- Job: carries a rover's balancing lever behind the tail of its plastic body.
- Datum: z = 0 on a flat seat inside the body, +z outward through the tail.
- Body: 24 mm thick here, with a 16.3 mm hole. Four M3 inserts on a 34 mm circle face inward, and a 20 × 2 mm O-ring lies in the seat.
- Lever: its first bearing, 8 × 22 × 7 mm, starts at z = 27. Only the inner ring, about 12.5 mm across, may be touched.
- An M8 bolt clamps the bearings against the post. It reaches 16 mm in and is tightened to 12 N m.
- Load at z = 72: 208 N up or down in use, about 420 N in a hard landing.
- Outside it meets sand and splashes; inside must stay dry.
- Ten a year.

With the load 72 mm from the seat, a landing bends the post with 420 × 0.072 = 30 N m. A flange inside the body spreads this, and only a round shank has to pass the wall and be sealed. The flange is 44 mm across and 5 mm thick, covers the O-ring, and has four 3.4 mm holes.

The shank is 16 mm thick: 30 N m over 402 mm³ is 75 MPa at its root, low for 6061. Its last 1.5 mm are turned down to 12 mm, so that it touches the bearing's inner ring alone.

The M8 thread is 20 mm deep for 16 mm of bolt. At 12 N m the bolt pulls with about 7.5 kN, or about 120 MPa on the 12 mm end face. In use the lever bends that joint with 9.4 N m, about 70 MPa, so it stays closed. A landing doubles this and can lift one edge for a moment, which has to be tested.

All this lies on one axis: the post is turned, tapped and parted from bar, and the flange drilled in a jig.

The model, in FreeCAD:

```python
"""Tail post."""

import math
import FreeCAD as App
import Part
from FreeCAD import Vector

CLEAR = {3: 3.4, 4: 4.5, 6: 6.1, 8: 8.2}
PITCH = {3: 0.5, 4: 0.7, 5: 0.8, 6: 1, 8: 1.25}
LEAD_IN = 0.5
FLANGE_T = 5
LEVER_X = 223
SLEEVE_OD = 12
POST_X, POST_D, POST_FLANGE_D, POST_PCD, POST_THREAD_L = 196, 16, 44, 34, 20
POST_L = LEVER_X - POST_X
TAIL_POST = [(0, -FLANGE_T), (POST_FLANGE_D, -FLANGE_T, LEAD_IN), (POST_FLANGE_D, 0, 0.3), (POST_D, 0), (POST_D, POST_L - 1.5, LEAD_IN), (SLEEVE_OD, POST_L - 1.5), (SLEEVE_OD, POST_L), (0, POST_L)]


def polar(r, angle):
    return r * math.cos(math.radians(angle)), r * math.sin(math.radians(angle))


def circle_of(diameter, count=4, start=45):
    return [polar(diameter / 2, start + 360 * k / count) for k in range(count)]


def chamfered(corners):
    """The points (radius, 0, z) of a half section."""
    spots, points = [Vector(c[0] / 2, 0, c[1]) for c in corners], []
    for k, corner in enumerate(corners):
        sides = (spots[k - 1], spots[(k + 1) % len(spots)])
        points += [spots[k] + (side - spots[k]).normalize() * corner[2] for side in sides] if len(corner) > 2 else [spots[k]]
    return points


def half_section(corners):
    points = chamfered(corners)
    return Part.Face(Part.makePolygon(points + [points[0]]))


def drill(shape, spot, d, depth):
    """A hole down from the spot."""
    return shape.cut(Part.makeCylinder(d / 2, depth, spot - Vector(0, 0, depth)))


def core_depth(m, depth):
    return depth + 3 * PITCH[m]


def tap(shape, spot, m, depth):
    """A blind thread, drilled three pitches deeper."""
    shape = drill(shape, spot, m, depth)
    return drill(shape, spot, m - PITCH[m], core_depth(m, depth))


post = half_section(TAIL_POST).revolve(Vector(0, 0, 0), Vector(0, 0, 1), 360)
post = tap(post, Vector(0, 0, POST_L), 8, POST_THREAD_L)
for x, y in circle_of(POST_PCD):
    post = drill(post, Vector(x, y, 0), CLEAR[3], FLANGE_T)

result = post.removeSplitter()
Part.show(result)
```
